- Job: one of two bars that flank an upright 30 mm square guide tube and hold the pins of four rollers, on which a carriage runs up and down.
- Datum: the guide's middle, and the carriage's lower screw.
- Roller pins: 6 mm thick, 50 long, centred across the guide; 23.4 ahead of and behind its middle, at heights -12 and 104.
- Rollers: 16 mm in diameter, 31.4 long, between the bars.
- Carriage plate: its face is 32 ahead of the guide's middle. M5 threads at heights 0 and 45, centred 23.5 to the side; the screws come from behind.
- Fixed parts end the room at heights -25 and 124.
- Load: up to 680 N a roller. Mud and water, no lubrication.
- 80 a year.

Acetal needs no grease, doesn't rust and can rub on the guide without scoring it, so one plain bar can be pin holder and side guide together. It is sawn to 15 x 64 x 132 mm and drilled in a jig.

The bar stands 1 mm off the guide. The pair is then 32 mm apart, which gives the 31.4 mm rollers 0.6 of end play. The 64 mm depth brings the front face to the carriage plate.

Each pin enters 9 mm. The holes are blind, 9.5 deep, so the two bars trap the pins without clips. Half a roller's load on 6 x 9 mm is 340 / 54 = 6.3 MPa, low for acetal.

Two 5.5 mm holes pass right through the depth for the M5 screws. The bar ends at heights -20 and 112, clear of the fixed parts at both ends of travel.

The part in CadQuery (millimetres):

```python
"""Slider. Two of these flank a guide, and hold the pins of four rollers between them; the face at -x looks to the guide.
x = 0 is the bar's own middle, 23.5 to the side of the guide's; y = 0 is the guide's middle, and the carriage's lower screw lies at z = 315."""

import cadquery as cq

SIDES = (1, -1)
TUBE = 30
HALF = TUBE / 2
CLEAR = {3: 3.4, 4: 4.5, 5: 5.5, 6: 6.6, 8: 9, 10: 11, 12: 13.5}  # clearance holes, ISO 273
SLIDER, SLIDER_Z, SLIDER_PLAY = (15, 64, 132), 295, 1  # a bar either side of each guide
SLIDER_SCREWS = (315, 360)
GUIDE_ROLLER, ROLLER_PIN, ROLLER_PLAY = 16, (6, 50), 0.4  # rollers take the moment of the actuator's push, 210 ahead
GUIDE_ROLLERS = [(s * (HALF + ROLLER_PLAY + GUIDE_ROLLER / 2), z) for s in SIDES for z in (SLIDER_Z + 8, SLIDER_Z + SLIDER[2] - 8)]


def blind(d, depth):
    """A drilled hole along +x that ends in the drill's point."""
    return (
        cq.Workplane("XY")
        .polyline([(0, 0), (depth + 0.3 * d, 0), (depth, d / 2), (0, d / 2)])
        .close()
        .revolve(360, (0, 0), (1, 0))
    )


wide, deep, high = SLIDER
slider = cq.Workplane("XY", origin=(0, 0, SLIDER_Z)).box(wide, deep, high, centered=(True, True, False))

pin_hole = blind(ROLLER_PIN[0], ROLLER_PIN[1] / 2 - HALF - SLIDER_PLAY + 0.5)
for y, z in GUIDE_ROLLERS:
    slider = slider.cut(pin_hole.translate((-wide / 2, y, z)))

screw_holes = (
    cq.Workplane("XZ")
    .pushPoints([(0, z) for z in SLIDER_SCREWS])
    .circle(CLEAR[5] / 2)
    .extrude(deep, both=True)
)
slider = slider.cut(screw_holes)

result = slider
```
